Closed end of an air damper that calms a swaying pendulum in a table leg. Depths count from its joint with the diaphragm ring.

- Ring: 74 mm outside, four M3 threads on a 67 mm circle, and a recess 61 mm wide and 3.5 mm deep. The diaphragm's 2.5 mm bead lies in it and must be squeezed to 2.0 mm.
- Piston: a 30 mm washer, level with the joint at rest, and on it a screw head 5.5 mm wide and 3 mm high. Travel 6 mm each way.
- Support: a flat wall at 28 mm with an 8 mm vent on the axis and two M4 screws 22 mm apart, reaching in 7 mm.
- Leg walls on both sides: 51 mm from the axis at the joint, 1 mm closer for each mm of depth.
- Damping: about 100 N s/m in small sways, to be tested, through a porous disc 5.9 x 1.5 mm. In larger ones the return stroke draws through an umbrella valve, 10 mm wide with a 2.5 mm stem, for a 3 mm seat.
- 600 a year.

The leg's walls close in to 23 mm from the axis at the support, so a plain 74 mm cylinder would hit them halfway. The cup steps down instead: a 74 mm flange, a 58 mm body and a 32 mm boss. All are turned from aluminium 6061-T6.

A pilot 1.5 mm long enters the ring's recess and leaves 2.0 mm for the bead.

The chamber is 8 mm deep. At full travel the washer comes to 6 mm and clears its floor, but the screw head comes to 9 mm, so a 22 mm pocket goes on to 14 mm.

From there a 6 mm bore leads to the orifice, 0.7 mm wide and 3 mm long. It throttles the air together with the porous disc, which is seated in the boss's face over the vent. Its size is a starting value for the damping test.

The umbrella valve sits 20 mm off the axis in the 3 mm floor. There its intake holes open beside the boss and its rim still fits inside the 52 mm chamber.

The part in FreeCAD (millimetres):

```python
"""Dashpot cup. Small swings pump its air both ways through a No. 70 orifice and a porous disc: 100 N s/m, or 4% of critical in sway and 9% in yaw at full load.
From about 1 mm the return stroke draws through the check valve, so that suction stays under 0.5 kPa; the diaphragm's fold bears 1.3."""

import math
import FreeCAD as App
import Part
from FreeCAD import Vector

CLEAR = {3: 3.4, 4: 4.5, 5: 5.5, 6: 6.6, 8: 9, 10: 11}  # clearance holes by thread
EDGE = 0.5  # chamfer on turned edges
RUBBER_GAP = 0.4
GLAND_W = 3
GLAND_H = 2
PILOT_H = 1.5
WOBBLE_DIAGONAL = 160
DAMPER_T = 3
WALL_R = WOBBLE_DIAGONAL / 2 + DAMPER_T
DASH_JOINT = 55
DASH_D = 74
DASH_CIRCLE = 67
DASH_FLANGE_T, DASH_BODY_D = 5, 58  # the cup is stepped to clear the leg's walls
DASH_CUP_H = 11
DASH_FLOOR = 3
DASH_BORE = 52
DASH_BEAD = 61
DASH_ORIFICE = 0.7
DASH_BOSS_D = 32
DASH_POCKET_D = 22
DASH_POCKET_H = 14
DASH_SCREWS = 22
DASH_THREAD_L = 8.5
DASH_BOSS_H = WALL_R - DASH_JOINT
THROTTLE_D, THROTTLE_T, THROTTLE_BORE, THROTTLE_ROOM = 6, 1.5, 3, 1
UMBRELLA_AT = 20
UMBRELLA_STEM = 2.5
INTAKE_D = 1.6
INTAKE_CIRCLE = 6.5


def turned(*profile):
    """A body of revolution about z from points (r, z); a third number rounds that corner, which must be square."""
    points = [Vector(p[0], 0, p[1]) for p in profile]
    edges = []
    last = points[-1]
    for i, p in enumerate(profile):
        corner = start = end = points[i]
        if len(p) == 3:
            radius = p[2]
            back = (points[i - 1] - corner).normalize()
            ahead = (points[(i + 1) % len(points)] - corner).normalize()
            start, end = corner + back * radius, corner + ahead * radius
            middle = corner + (back + ahead) * (radius * (1 - math.sqrt(0.5)))
        edges.append(Part.LineSegment(last, start).toShape())
        if len(p) == 3:
            edges.append(Part.Arc(start, middle, end).toShape())
        last = end
    return Part.Face(Part.Wire(edges)).revolve(Vector(0, 0, 0), Vector(0, 0, 1), 360)


def gland_spigot(bore, recess):
    """Points (r, z) under a cover, from its bore outward: the lip that keeps a diaphragm's bead in, and the pilot that squeezes it."""
    lip, pilot, low = recess / 2 - GLAND_W, recess / 2 - 0.1, RUBBER_GAP - GLAND_H - PILOT_H
    return [(bore / 2, low + 0.3), (bore / 2 + 0.3, low), (lip - 0.3, low), (lip, low + 0.3), (lip, -PILOT_H), (pilot - 0.3, -PILOT_H), (pilot, 0.3 - PILOT_H), (pilot, 0)]


def drill(d, low, high, x=0, y=0):
    """A cylinder of diameter d from z = low to z = high."""
    return Part.makeCylinder(d / 2, high - low, Vector(x, y, low))


r, body, boss, pocket, floor = DASH_D / 2, DASH_BODY_D / 2, DASH_BOSS_D / 2, DASH_POCKET_D / 2, DASH_CUP_H - DASH_FLOOR
cup = turned(*gland_spigot(DASH_BORE, DASH_BEAD), (r - EDGE, 0), (r, EDGE), (r, DASH_FLANGE_T - EDGE), (r - EDGE, DASH_FLANGE_T),
             (body, DASH_FLANGE_T, 1), (body, DASH_CUP_H - EDGE), (body - EDGE, DASH_CUP_H), (boss, DASH_CUP_H, EDGE), (boss, DASH_BOSS_H - EDGE),
             (boss - EDGE, DASH_BOSS_H), (0, DASH_BOSS_H), (0, DASH_POCKET_H), (pocket, DASH_POCKET_H), (pocket, floor), (DASH_BORE / 2, floor))

cup = cup.cut(drill(THROTTLE_D, 0, DASH_BOSS_H - THROTTLE_T - THROTTLE_ROOM - DASH_FLOOR))
cup = cup.cut(drill(THROTTLE_D, DASH_BOSS_H - THROTTLE_T, DASH_BOSS_H + 1))
cup = cup.cut(drill(THROTTLE_BORE, DASH_BOSS_H - THROTTLE_T - THROTTLE_ROOM, DASH_BOSS_H + 1))
cup = cup.cut(drill(DASH_ORIFICE, 0, DASH_BOSS_H + 1))
for y in (-DASH_SCREWS / 2, DASH_SCREWS / 2):
    cup = cup.cut(drill(4, DASH_BOSS_H - DASH_THREAD_L, DASH_BOSS_H + 1, 0, y))

cup = cup.cut(drill(UMBRELLA_STEM, 0, DASH_CUP_H + 1, 0, UMBRELLA_AT))
for angle in (45, 135, 225, 315):
    c, s = math.cos(math.radians(angle)), math.sin(math.radians(angle))
    cup = cup.cut(drill(CLEAR[3], -1, DASH_FLANGE_T + 1, DASH_CIRCLE / 2 * c, DASH_CIRCLE / 2 * s))
    cup = cup.cut(drill(INTAKE_D, 0, DASH_CUP_H + 1, INTAKE_CIRCLE / 2 * c, UMBRELLA_AT + INTAKE_CIRCLE / 2 * s))

result = cup
Part.show(result)
```
